The underside of a generator's control cabinet, built 100 times a year, has to be closed, and all its cables enter there. The opening is 629.4 mm wide between the side walls and 255.4 mm deep from the front lips to the back wall, all of 2.3 mm steel, and an equipment plate begins 70 mm above. Five M25 cable entries are wanted in a row, 80 mm apart about the middle and 148 mm behind the lips' inner face, three for glands and two left for the site; a bar beneath takes the cables' weight, and the cabinet stands in damp, vibrating air. A door closes the front, and between the lips its seal presses on the floor's front edge, from 10 to 22 mm above the underside.

With the cable weight held elsewhere, the floor only has to stay flat, keep drips and fingers out and seat the glands. I make it a shallow pan of 2.28 mm mild steel that closes the opening, with all four edges folded up 25 mm. The flanges stiffen it, give the welds an edge along each wall and stay well under the equipment plate at 70. The front one is flat from 5.5 mm up to its edge at 25, so it also seats the door's seal.

Five holes of 25.3 mm suit M25 glands or snap-in plugs. A gland nut is about 37 across its corners, so the 80 pitch leaves 43 between nuts for a spanner.

The flanges stop 0.5 mm short of each other at the corners, above small reliefs, so the press brake can fold all four. Steel matches the walls it is welded to, and it is coated with them.

The pan measures 628.4 by 254.4, 1 mm less than the opening each way. One exactly as large as the opening would leave nothing for the half millimetre or so that folded sheet strays on either part, and could fail to go in. It is welded hard against the lips, so that its front edge stays in reach of the door's seal; that leaves 0.5 mm at each side and 1 mm at the back, which the welds bridge.

The part in build123d (millimetres):

```python
"""Control cabinet floor.

x runs from the middle, y from the outer face of the front lips (2.28 before their inner face, where the pan starts), z up from the underside.
"""

from build123d import *

SKIN = 2.28  # aluminium panels, steel guards and cabinets
SHEET = 3.04
STRAP = 4.76
PLATE = 6.35
CLEAT = 7.94  # holds one diameter of an M8 thread
PAD = 12.7
BEND_RADIUS = {SKIN: 3.2, SHEET: 3.2, STRAP: 5, PLATE: 8, CLEAT: 12, PAD: 22}  # inside, as air bending leaves it
RELIEF, CORNER_GAP = 1.5, 0.5  # a relief reaches past its bend; flanges stop short of each other at a corner
NEAR, FAR = SIDES = (-1, 1)
X, Y, Z = Vector(1, 0, 0), Vector(0, 1, 0), Vector(0, 0, 1)
WAY = {"X": X, "Y": Y, "Z": Z}
CUT = Mode.SUBTRACT
CABINET_W = 634
CABINET_D = 260
CABINET_PLAY = 1  # folded sheet strays half a millimetre on either part
CONTROL_BOX_Z = (1200, 1750)
GLAND_HOLE = 25.3
CONTROL_GLANDS = [(80 * k, 150, CONTROL_BOX_Z[0]) for k in range(-2, 3)]


def spot(axis, u, v, w):
    """A point w along an axis, and u, v on the other two in the order x, y, z."""
    return Vector(*{"X": (w, u, v), "Y": (u, w, v), "Z": (u, v, w)}[axis])


def outline(corners):
    """A sketch through corners (u, v), or (u, v, radius) where rounded."""
    with BuildSketch() as shape:
        Polygon(*[c[:2] for c in corners], align=None)
        for u, v, *radius in corners:
            if radius:
                fillet(shape.vertices().sort_by_distance((u, v, 0))[0], radius[0])
    return shape.sketch


def folded(path, t, radius=None):
    """The section of bent sheet. The path runs along one face, with the metal on its left."""
    points = [Vector(*p) for p in path]
    runs = [(b - a).normalized() for a, b in zip(points, points[1:])]
    face, back = [], []
    for p, before, after in zip(points, [runs[0], *runs], [*runs, runs[-1]]):
        q = p + Z.cross(before + after) * (t / (1 + before.dot(after)))
        turn, r = before.cross(after).Z, radius or BEND_RADIUS[t]
        radii = ((), ()) if abs(turn) < 1e-6 else ((r + t,), (r,)) if turn > 0 else ((r,), (r + t,))
        face.append((p.X, p.Y, *radii[0]))
        back.append((q.X, q.Y, *radii[1]))
    return outline(face + back[::-1])


def block(xs, ys, zs, mode=Mode.ADD, at=Location()):
    spans = [sorted(s) for s in (xs, ys, zs)]
    add(at * Solid.make_box(*[b - a for a, b in spans], Plane(origin=tuple(a for a, _ in spans))), mode=mode)


def bosses(points, way, diameter, length, mode=Mode.ADD):
    add([Solid.make_cylinder(diameter / 2, length, Plane(origin=Vector(p), z_dir=way)) for p in points], mode=mode)


def drill(points, way, diameter, reach=10):
    """Holes through all that lies within reach of each point."""
    bosses([Vector(p) - way * reach for p in points], way, diameter, 2 * reach, CUT)


def flange(start, end, out, up, t, depth, lip=0):
    """An edge flange along the outer corner from start to end. A lip turns in, or out if negative."""
    start, end = Vector(start), Vector(end)
    top = depth - t if lip < 0 else depth
    path = [(-BEND_RADIUS[t] - t - 1, 0), (0, 0), (0, top)] + ([(-lip, top)] if lip else [])
    section = Plane(origin=start, x_dir=out, z_dir=out.cross(up)) * folded(path, t)
    extrude(section, amount=(end - start).length, dir=(end - start).normalized())


def tray(axis, at, sense, us, vs, t, sides=(0, 0), ends=(0, 0), lip=0):
    """A sheet with its outer face at 'at' and flanges toward sense; sides bound u and carry the lip, ends bound v."""
    bend = BEND_RADIUS[t] + t
    u0, u1 = us[0] + bend * bool(sides[0]), us[1] - bend * bool(sides[1])
    v0, v1 = vs[0] + bend * bool(ends[0]), vs[1] - bend * bool(ends[1])
    block(*zip(spot(axis, u0, v0, at), spot(axis, u1, v1, at + sense * t)))
    for s, u, v, side, end in zip(SIDES, us, vs, sides, ends):
        if side:
            flange(spot(axis, u, v0, at), spot(axis, u, v1, at), spot(axis, s, 0, 0), WAY[axis] * sense, t, side, lip)
        if end:
            flange(spot(axis, u0, v, at), spot(axis, u1, v, at), spot(axis, 0, s, 0), WAY[axis] * sense, t, end)
    for a, u, side in zip(SIDES, us, sides):  # above a square relief both flanges run on to close the corner
        for b, v, end in zip(SIDES, vs, ends):
            if side and end:
                root, tip = at + sense * (bend + RELIEF), t + CORNER_GAP
                block(*zip(spot(axis, u, v - b * bend, root), spot(axis, u - a * t, v - b * tip, at + sense * (side - (bend + RELIEF) * bool(lip)))))
                block(*zip(spot(axis, u - a * bend, v, root), spot(axis, u - a * tip, v - b * t, at + sense * end)))


def about(middle, size):
    return middle - size / 2, middle + size / 2


def cabinet_cap(sense):  # lies against the front lips, with its play at the sides and the back
    tray("Z", 0, sense, about(0, CABINET_W - 2 * SKIN - CABINET_PLAY), (SKIN, CABINET_D - SKIN - CABINET_PLAY), SKIN, (25, 25), (25, 25))


with BuildPart() as floor:
    cabinet_cap(1)
    drill([(x, y, 0) for x, y, _ in CONTROL_GLANDS], Z, GLAND_HOLE)

result = floor.part
```
